The piece takes a fire cannon's water from pan swivel to tilt swivel, and carries both, plus a control box.

Datum: centre of the inlet face; x right, y back, z up.
- Pan face: (0, 0, 225), looking down. Tilt face: (-162, -170, 330), looking right.
- On each: a housing with a 106 bore to centre in, four M6 at radius 65, at 8, 172, 225, 315 degrees. A sleeve of 60 bore enters 8.5, with an O-ring for a 70 bore.
- At radius 46.5: 8 mm stop pins (pan -120 and 180, with a seat at 210 for one pin in their stead where the cannon stands free; tilt 140, 280) and M8x1 switches (pan -106, 166; tilt 154, 266).
- Zero: at pan 210 degrees anticlockwise from x, seen from above, counting clockwise; at tilt straight down, counting towards the back.
- Box: M6 at (-143, -2) and (-205, -37.5), height 378.

20 L/s; test 2.4 MPa, 9.2 kN per joint; 1.7 kN on a pin. 300 yearly.

A curved waterway with two flanges at right angles is a casting, and 300 a year suit sand. A356 is aged to T6, because the flanges see an estimated 100 MPa or more at the test, and as-cast metal yields near 85.

The bore is 62 mm, the outside 74. A 6 mm wall sees only 2.4 × 31 / 6 = 12 MPa from pressure. The first bend has a radius of 90, which leaves 15 mm of straight pipe for the pan flange. The level U has radii of 105 and 65, which add up to the 170 between the axes. Its plane is the parting plane, and one core forms the waterway. The pan flange lies 91 mm below that plane and is wider than the neck above it, so a plain pattern would lock in the sand: outside cores, set round the neck from this flange up to the parting plane, must form the flange's back and the outside of the first bend there.

Both flanges follow the housing's outline with its four ears, about 14 mm thick. One set of milled features serves each: a pilot 3 mm high, a 70 bore with a lead-in for the O-ring, and the pin, switch and screw holes. Pins stop on blind floors. Two bosses on top carry the box. Wetted faces are hard anodised, the outside powder coated.

The part in FreeCAD (millimetres):

```python
"""Riser."""

import FreeCAD as App
import Part
from FreeCAD import Vector
from math import acos, asin, cos, degrees, radians, sin, sqrt, tan

TILT_H, TILT_Y = 330, -170
TILT_UP = 30
TILT_DOWN = 90
PAN_HALF = 140
PAN_JOINT_H, TILT_JOINT_X = 225, -162  # the faces where the swivel housings meet the riser
PIPE_OD = 74
CAST_BORE = 62
RISER_R = 90
REAR_R = 105
FRONT_R = 65
LOOP_X = -230
CAST_FILLET = 2
SEAL_D = 70
SEAL_LEAD_IN = 0.8  # at 30 degrees, where an O-ring enters a bore
PLAY = 0.08  # off the shaft of a pilot or seal land
CASE_OD = 116
CASE_ID = 106
EAR_R = 65
EAR_D = 16
EAR_ANGLES = (8, 172, 225, 315)
JOINT_T, PILOT_H, SEAL_DEPTH = 14, 3, 9
LUG_W = 7
STOP_PIN_R = 46.5
STOP_PIN_D = 8
STOP_PIN_Z = -10
PIN_PRESS = 0.02  # a pressed pin's hole is reamed so much under size
SWITCH_LEAD = 14
STOP_GAP = degrees(asin((LUG_W + STOP_PIN_D) / 2 / STOP_PIN_R)) + 0.7  # the lug meets a pin 0.7 degrees past the range
PAN_LUG = 30
STOP_ANGLES = ((PAN_LUG - PAN_HALF - STOP_GAP, PAN_LUG + PAN_HALF + STOP_GAP), (180 - TILT_UP - STOP_GAP, 180 + TILT_DOWN + STOP_GAP))
PIN_SEATS = ((*STOP_ANGLES[0], PAN_LUG + 180), STOP_ANGLES[1])
SWITCH_ANGLES = tuple((pins[0] + SWITCH_LEAD, pins[-1] - SWITCH_LEAD) for pins in STOP_ANGLES)
BOX_AT = (-163, -6, 378)
BOX_BOSS_ANGLES = (10, 50)
BOX_BOSS_D = 22
BOX_BOSSES = [(LOOP_X + REAR_R * (1 - sin(radians(a))), -REAR_R * (1 - cos(radians(a)))) for a in BOX_BOSS_ANGLES]


def polar(r, angle, z=0.0):
    return Vector(r * cos(radians(angle)), r * sin(radians(angle)), z)


def facing(point, way, across):
    """A place at a point, with its z along the way given."""
    return App.Placement(point, App.Rotation(across, way.cross(across), way, "ZXY"))


def line(start, end):
    return Part.LineSegment(start, end).toShape()


def arc(start, middle, end):
    return Part.Arc(start, middle, end).toShape()


def turned(profile):
    """A round piece about z, from the (diameter, z) corners of its half section; a third number rounds the corner."""
    corners = [Vector(p[0] / 2, 0, p[1]) for p in profile]
    edges = []
    last = corners[0]
    for i in range(1, len(corners)):
        corner = corners[i]
        if len(profile[i]) > 2:
            r = profile[i][2]
            before = (corners[i - 1] - corner).normalize()
            after = (corners[(i + 1) % len(corners)] - corner).normalize()
            half = before.getAngle(after) / 2
            start = corner + before * (r / tan(half))
            middle = corner + (before + after).normalize() * (r / sin(half) - r)
            end = corner + after * (r / tan(half))
            edges += [line(last, start), arc(start, middle, end)]
            last = end
        else:
            edges.append(line(last, corner))
            last = corner
    edges.append(line(last, corners[0]))
    return Part.Face(Part.Wire(edges)).revolve(Vector(0, 0, 0), Vector(0, 0, 1), 360)


def drilled(d, depth, places):
    """Blind holes, each going down from its place."""
    return [Part.makeCylinder(d / 2, depth, place, Vector(0, 0, -1)) for place in places]


def inside_corners(part):
    """The edges at which a casting gets a fillet: metal lies on both sides of them, across the mean of their faces."""
    corners = []
    for edge in part.Edges:
        faces = part.ancestorsOfType(edge, Part.Face)
        if len(faces) != 2:
            continue
        middle = edge.valueAt(edge.getParameterByLength(edge.Length / 2))
        a, b = [face.normalAt(*face.Surface.parameter(middle)) for face in faces]
        if a.dot(b) < 0.9 and part.isInside(middle + (a - b).normalize() * 0.1, 1e-6, False):
            corners.append(edge)
    return corners


JOINTS = (facing(Vector(0, 0, PAN_JOINT_H), Vector(0, 0, -1), polar(1, 180 + PAN_LUG)), facing(Vector(TILT_JOINT_X, TILT_Y, TILT_H), Vector(1, 0, 0), Vector(0, 0, -1)))
EARS = [polar(EAR_R, a) for a in EAR_ANGLES]


def riser_pipe(d, past=0.0):
    """Up the pan axis, to the left, and round a level U to the tilt axis."""
    bend = 1 - sqrt(0.5)  # from a bend's corner to its middle, along each side, for a radius of 1
    foot = Vector(0, 0, PAN_JOINT_H - past)
    up = Vector(0, 0, TILT_H - RISER_R)
    turn = Vector(-RISER_R, 0, TILT_H)
    leg = Vector(LOOP_X + REAR_R, 0, TILT_H)
    rear = Vector(LOOP_X, -REAR_R, TILT_H)
    front = Vector(LOOP_X + FRONT_R, TILT_Y, TILT_H)
    path = Part.Wire([
        line(foot, up),
        arc(up, Vector(-RISER_R * bend, 0, TILT_H - RISER_R * bend), turn),
        line(turn, leg),
        arc(leg, Vector(LOOP_X + REAR_R * bend, -REAR_R * bend, TILT_H), rear),
        arc(rear, Vector(LOOP_X + FRONT_R * bend, TILT_Y + FRONT_R * bend, TILT_H), front),
        line(front, Vector(TILT_JOINT_X + past, TILT_Y, TILT_H)),
    ])
    profile = Part.Wire([Part.makeCircle(d / 2, foot, Vector(0, 0, 1))])
    return path.makePipeShell([profile], True, False)


def joint_face():
    """The outline of the riser's flanges: the gear case, drawn out to the four ears."""
    swing = degrees(acos((CASE_OD - EAR_D) / 2 / EAR_R))
    edges = []
    for angle, following in zip(EAR_ANGLES, EAR_ANGLES[1:] + (EAR_ANGLES[0] + 360,)):
        ear = polar(EAR_R, angle)
        ear_end = ear + polar(EAR_D / 2, angle + swing)
        next_start = polar(EAR_R, following) + polar(EAR_D / 2, following - swing)
        edges.append(arc(ear + polar(EAR_D / 2, angle - swing), ear + polar(EAR_D / 2, angle), ear_end))
        middle = (angle + following) / 2
        if following - angle > 2 * swing:
            case_start, case_end = polar(CASE_OD / 2, angle + swing), polar(CASE_OD / 2, following - swing)
            edges += [line(ear_end, case_start), arc(case_start, polar(CASE_OD / 2, middle), case_end), line(case_end, next_start)]
        else:  # the sides of the two ears meet outside the case
            corner = polar(CASE_OD / 2 / cos(radians(angle + swing - middle)), middle)
            edges += [line(ear_end, corner), line(corner, next_start)]
    return Part.Face(Part.Wire(edges))


def joint_flange():
    blank = joint_face().extrude(Vector(0, 0, -JOINT_T - 4))
    return blank.common(turned([(0, 0), (2 * EAR_R + 20, 0), (2 * EAR_R + 20, 2 - JOINT_T), (PIPE_OD + 10, -JOINT_T, 5), (PIPE_OD - 4, -JOINT_T - 4), (0, -JOINT_T - 4)]))


def riser_skin():
    """The riser's outside as it is cast, parted in the plane of the U."""
    flange = joint_flange()
    pieces = [flange.transformed(joint.toMatrix()) for joint in JOINTS]
    pieces += [Part.makeCone(BOX_BOSS_D / 2 + 3, BOX_BOSS_D / 2, 20, Vector(x, y, BOX_AT[2] - 20)) for x, y in BOX_BOSSES]
    skin = riser_pipe(PIPE_OD).fuse(pieces).removeSplitter().Solids[0]
    return skin.makeFillet(CAST_FILLET, inside_corners(skin))


pilot_r = (CASE_ID - PLAY) / 2
pilot = turned([(0, 0), (2 * pilot_r, 0), (2 * pilot_r, PILOT_H - 0.5), (2 * (pilot_r - 0.5), PILOT_H), (0, PILOT_H)])
part = riser_skin().fuse([pilot.transformed(joint.toMatrix()) for joint in JOINTS]).removeSplitter()
part = part.cut(riser_pipe(CAST_BORE, PILOT_H))
for joint, pins, switches in zip(JOINTS, PIN_SEATS, SWITCH_ANGLES):
    seal = turned([(0, PILOT_H), (SEAL_D + 2 * SEAL_LEAD_IN, PILOT_H), (SEAL_D, PILOT_H - SEAL_LEAD_IN * sqrt(3)), (SEAL_D, -SEAL_DEPTH), (0, -SEAL_DEPTH)])
    part = part.cut(seal.transformed(joint.toMatrix()))
    holes = drilled(6, JOINT_T, EARS)
    holes += drilled(STOP_PIN_D - PIN_PRESS, PILOT_H - STOP_PIN_Z, [polar(STOP_PIN_R, a, PILOT_H) for a in pins])  # the pins stop on the floors
    holes += drilled(8, PILOT_H + JOINT_T + 1, [polar(STOP_PIN_R, a, PILOT_H) for a in switches])
    part = part.cut([hole.transformed(joint.toMatrix()) for hole in holes])
part = part.cut(drilled(6, 10, [Vector(x, y, BOX_AT[2]) for x, y in BOX_BOSSES]))

result = part.removeSplitter()
Part.show(result)
```
